Keep a ball bearing in its seat at the rear end of a robot's forearm. The bearing carries a drive tube; spur gears load it sideways, with hardly any thrust.

The bearing is 85 mm outside, and its outer ring is flush with the forearm's end face. That face is 112 mm across and has four M5 threads, 15 mm deep, on a 99 mm circle. The inner edge of the outer ring is at 77 mm. A gear's hub, 76 mm across, turns through the middle, up to 2 mm from the end face, and the gear's teeth begin 12 mm from the face and overhang the screws. Everything runs in grease in a closed room. 200 a year.

With almost no thrust, a thin flat ring is enough. I cut it by laser from 3.04 mm mild steel and zinc-plate it; nothing on it needs machining.

The hole is the only tight size. It has to be smaller than the 85 mm bearing and larger than the 76 mm hub. At 79 mm it covers 3 mm of the outer ring all round, stays clear of that ring's inner edge, and leaves the hub 1.5 mm.

Outside it matches the end face at 112 mm, which puts 3.75 mm of steel beyond the 5.5 mm screw holes. Depth is the other limit: ring and M5 button heads together stand 5.8 mm off the face, so the gear's teeth pass with about 6 mm to spare.

The model, in build123d:

```python
"""Bearing retainer."""

from math import cos, radians, sin
from typing import NamedTuple
from build123d import *

LEVER = 400
RISE = 185
ZERO_D = 6  # gauge holes: two across each axis stand in line at its zero, where a setting gauge drops into both
CASE_BACK = -45
CASE_WALL = 21
CASE_FRONT = 90
WRIST_MOTOR_R = 90
MOTOR_ANGLES = {"roll": 90, "bend": 210, "twist": 330}  # round the forearm from +y
ROOM_FRONT = 62
HOOD_T = 1.52
HOOD_SIDE = 124
HOOD_LUG, HOOD_LUG_ANGLES = 22, (30, 150)  # two lugs carry the hood's front edge
FORE_D = 148
FORE_BACK = 62
FORE_FRONT = 868
PITCHES = {3: 0.5, 4: 0.7, 5: 0.8, 6: 1, 8: 1.25, 10: 1.5, 12: 1.75, 16: 2, 20: 2.5}
CLEARANCE = {3: 3.4, 4: 4.5, 5: 5.5, 6: 6.6, 8: 9, 10: 11, 12: 13.5, 16: 17.5}
X, Y, Z = Vector(1, 0, 0), Vector(0, 1, 0), Vector(0, 0, 1)


class Holes(NamedTuple):
    """Like holes: their mouths, the way in, diameter and depth. kind: drill, ream or tap; sink: a counterbore's diameter and depth; broken: the mouths are chamfered."""
    at: list
    way: Vector
    d: float
    depth: float
    kind: str = "drill"
    through: bool = False
    sink: tuple = None
    broken: bool = False

    @property
    def core(self):
        return {"tap": round(self.d - PITCHES.get(self.d, 0) + 0.01, 1), "ream": self.d - (0.2 if self.d < 13 else 0.5)}.get(self.kind, self.d)

    @property
    def drilled(self):
        """Depth of the drill's full diameter."""
        return self.depth if self.through else self.depth + {"tap": 2.5 * PITCHES.get(self.d, 0), "ream": 1.5}.get(self.kind, 0)

    def back(self, length, sink=None):
        """The clearance holes for these tapped holes, in a piece of that thickness which lies on them."""
        return Holes([p - self.way * length for p in self.at], self.way, CLEARANCE[self.d], length, through=True, sink=sink)


def polar(r, angle):
    return r * cos(radians(angle)), r * sin(radians(angle))


def spaced(count, start=0):
    return [start + 360 * k / count for k in range(count)]


def circle(plane, d, angles):
    return [plane.from_local_coords(polar(d / 2, a)) for a in angles]


def disc(x, y, r):
    return Face(Wire.make_circle(r, Plane((x, y, 0))))


def moved(holes, plane):
    """Holes of one piece in the coordinates of another that stands on plane."""
    return holes._replace(at=[plane.to_local_coords(p) for p in holes.at], way=plane.to_local_coords(plane.origin + holes.way))


def taps(plane, d, angles, size, depth, way=1, kind="tap", through=False):
    return Holes(circle(plane, d, angles), plane.z_dir * way, size, depth, kind, through)


def radial(plane, d, angles, size, depth, kind="tap", through=False):
    """Holes from a rim toward the plane's z."""
    return [Holes([p], (plane.origin - p).normalized(), size, depth, kind, through) for p in circle(plane, d, angles)]


def zero(at, way, depth=8):
    return Holes([Vector(at)], way, ZERO_D, depth, "ream", broken=True)


def level(z):
    return Plane.XY.offset(z)


def station(x, z=0):
    """Across the forearm or wrist, with angles from +y toward +z."""
    return Plane((x, 0, z), Y, X)


FORE_CIRCLE, FORE_BOLTS, FORE_DOWEL = 232, spaced(12, 15), [90]
MOTOR_PLANES = {name: Plane(station(CASE_BACK, RISE).from_local_coords(polar(WRIST_MOTOR_R, a)), (0, *polar(1, a)), X) for name, a in MOTOR_ANGLES.items()}
HOOD_POSTS = circle(station(CASE_BACK, RISE), 160, spaced(3, 30))
HOOD_SCREWS = radial(station(CASE_BACK - HOOD_LUG / 2, RISE), 2 * (HOOD_SIDE - HOOD_T), HOOD_LUG_ANGLES, 6, 12, through=True)
ELBOW_CLIP = Vector(-30, 0, -75)
LEVER_WEB = (-272, -244)  # between the link's fork and the cables' window
HOUSING_HOLES = {
    "forearm": taps(station(CASE_FRONT, RISE), FORE_CIRCLE, FORE_BOLTS, 10, 17, -1),
    "dowel": taps(station(CASE_FRONT, RISE), FORE_CIRCLE, FORE_DOWEL, 10, 12, -1, "ream"),
    "motors": Holes([q for p in MOTOR_PLANES.values() for q in circle(p, 115, spaced(4, 45))], X, 8, 12, "tap"),
    "posts": Holes(HOOD_POSTS, X, 6, 10, "tap"),
    "grease": Holes([Vector(x, 0, RISE + z) for x, z in ((-5, 154), (56, 144))], -Z, 10, 36, "tap", True),
    "outlets": taps(station(CASE_BACK + 2, RISE), 72, spaced(3, 30), 10, CASE_WALL - 2, through=True),  # they hold it on the mill, and let old grease out
    "clip": Holes([Vector(LEVER_WEB[1], 20, 34)], -X, 6, LEVER_WEB[1] - LEVER_WEB[0], "tap", True),
    "elbow clip": Holes([ELBOW_CLIP], Z, 6, 11, "tap"),
    "pinion pins": Holes([p.offset(ROOM_FRONT - CASE_BACK).origin for p in MOTOR_PLANES.values()], X, 16, 16, "ream"),
    **{f"hood {k}": holes for k, holes in enumerate(HOOD_SCREWS, 1)},
    "pin": Holes([Vector(-LEVER - 60, -52, 0)], X, 8, 36, "tap", True),
}
FORE_FLANGE_X, ROLL_CIRCLE, ROLL_BOLTS = CASE_FRONT + 22, 206, spaced(12, 15)
FORE_PADS = (378, 530)
FOREARM_HOLES = {
    "flange": moved(HOUSING_HOLES["forearm"].back(FORE_FLANGE_X - CASE_FRONT), station(0, RISE)),
    "dowel": taps(level(CASE_FRONT), FORE_CIRCLE, FORE_DOWEL, 10, 12, kind="ream"),
    "retainer": taps(level(FORE_BACK), 99, spaced(4, 45), 5, 15),
    "reducer": taps(level(FORE_FRONT), ROLL_CIRCLE, ROLL_BOLTS, 8, 21, -1),
    "zero": zero((110, 0, FORE_FRONT - 14), -X),
    "pads": Holes([Vector(0, FORE_D / 2 + 6, z) for z in FORE_PADS], -Y, 8, 9, "tap", broken=True),
}
RETAINER_T = 3.04


def plate_face(face, holes, size):
    with BuildSketch() as sketch:
        add(face)
        with Locations(holes):
            Circle(CLEARANCE[size] / 2, mode=Mode.SUBTRACT)
    return sketch.sketch


def retainer_face():
    return plate_face(disc(0, 0, 56) - disc(0, 0, 39.5), [(p.X, p.Y) for p in FOREARM_HOLES["retainer"].at], 5)


with BuildPart() as part:
    extrude(retainer_face(), RETAINER_T)

result = part.part
```
